A sumo robot pushes only as hard as its tyres grip, and each wheel's core can help with its weight. Datum: the wheel's inner face, z outward along the axle; mm.

- Carries a soft tread cast round it, 30 outside diameter and 20 wide, at least 3 thick
- Fits a 3 mm motor shaft, 2.5 over its flat; the flat begins at z 9 and the shaft ends at z 18
- The gearbox, 12 x 10 with corners rounded 0.5, reaches in to z 8, and its 4 mm boss to z 8.8; neither turns
- A fixed hook reaches in to z 1.6, up to 7.4 from the axis
- Passes 0.12 N m when the motor stalls
- As heavy as the space allows
- Comes off with a hand key from the tread side
- Indoor use, with damp hands
- 400 a year

Weight is the point here, so the hub is steel: about 43 g, where aluminium would give 15 g. A free-cutting grade turns well, and zinc plating keeps rust off.

An outside diameter of 23 mm leaves 3.5 mm of tread. The recess is 17 mm across and 9.5 mm deep. The gearbox's corners sweep 15.2 mm, so they have 0.9 mm round them, and the boss has 0.7 mm in front. That leaves 8.5 mm of shaft in the reamed bore.

An M4 set screw at z 14 bears on the flat. At stall its tip sees about 0.12 / 0.0011 = 110 N at the flat's edge. The tapping drill runs 3 mm past the axis, to give the tap room.

Three grooves, 2 mm wide and 1 mm deep at z 3, 9 and 18, stop the tread from creeping sideways. They leave a smooth band round the screw's hole, where the mould can seal.

The part in FreeCAD (millimetres):

```python
"""Hub. Axis along z from the inner face; the set screw comes in from +x."""

import FreeCAD as App
import Part
from FreeCAD import Vector

SHAFT_D = 3
WHEEL_W = 20
HUB_D, HUB_CHAMFER = 23, 0.3  # of steel, for weight on the tyres
RECESS_D, RECESS_L = 17, 9.5  # takes the gearbox
GROOVE_D, GROOVE_W, GROOVES = 21, 2, (3, 9, 18)  # anchor the tyre
SET_SCREW_D = 4
SET_SCREW_PITCH = 0.7
SET_SCREW_Z = 14
TAP_PAST, DRILL_PAST = 0.5, 3  # beyond the hub's axis
X = Vector(1, 0, 0)

tap_drill = (SET_SCREW_D - SET_SCREW_PITCH) / 2

section = [(RECESS_D / 2 + HUB_CHAMFER, 0), (HUB_D / 2, 0)]
for z in GROOVES:
    section += [
        (HUB_D / 2, z - GROOVE_W / 2),
        (GROOVE_D / 2, z - GROOVE_W / 2),
        (GROOVE_D / 2, z + GROOVE_W / 2),
        (HUB_D / 2, z + GROOVE_W / 2),
    ]
section += [
    (HUB_D / 2, WHEEL_W),
    (SHAFT_D / 2 + HUB_CHAMFER, WHEEL_W),
    (SHAFT_D / 2, WHEEL_W - HUB_CHAMFER),
    (SHAFT_D / 2, RECESS_L + HUB_CHAMFER),
    (SHAFT_D / 2 + HUB_CHAMFER, RECESS_L),
    (RECESS_D / 2, RECESS_L),
    (RECESS_D / 2, HUB_CHAMFER),
]
profile = Part.makePolygon([Vector(x, 0, z) for x, z in section + section[:1]])
hub = Part.Face(profile).revolve(Vector(0, 0, 0), Vector(0, 0, 1), 360)

hub = hub.cut(Part.makeCylinder(SET_SCREW_D / 2, HUB_D, Vector(-TAP_PAST, 0, SET_SCREW_Z), X))
hub = hub.cut(Part.makeCylinder(tap_drill, DRILL_PAST, Vector(-DRILL_PAST, 0, SET_SCREW_Z), X))
tip = 0.6 * tap_drill
hub = hub.cut(Part.makeCone(0, tap_drill, tip, Vector(-DRILL_PAST - tip, 0, SET_SCREW_Z), X))

result = hub.removeSplitter()
Part.show(result)
```
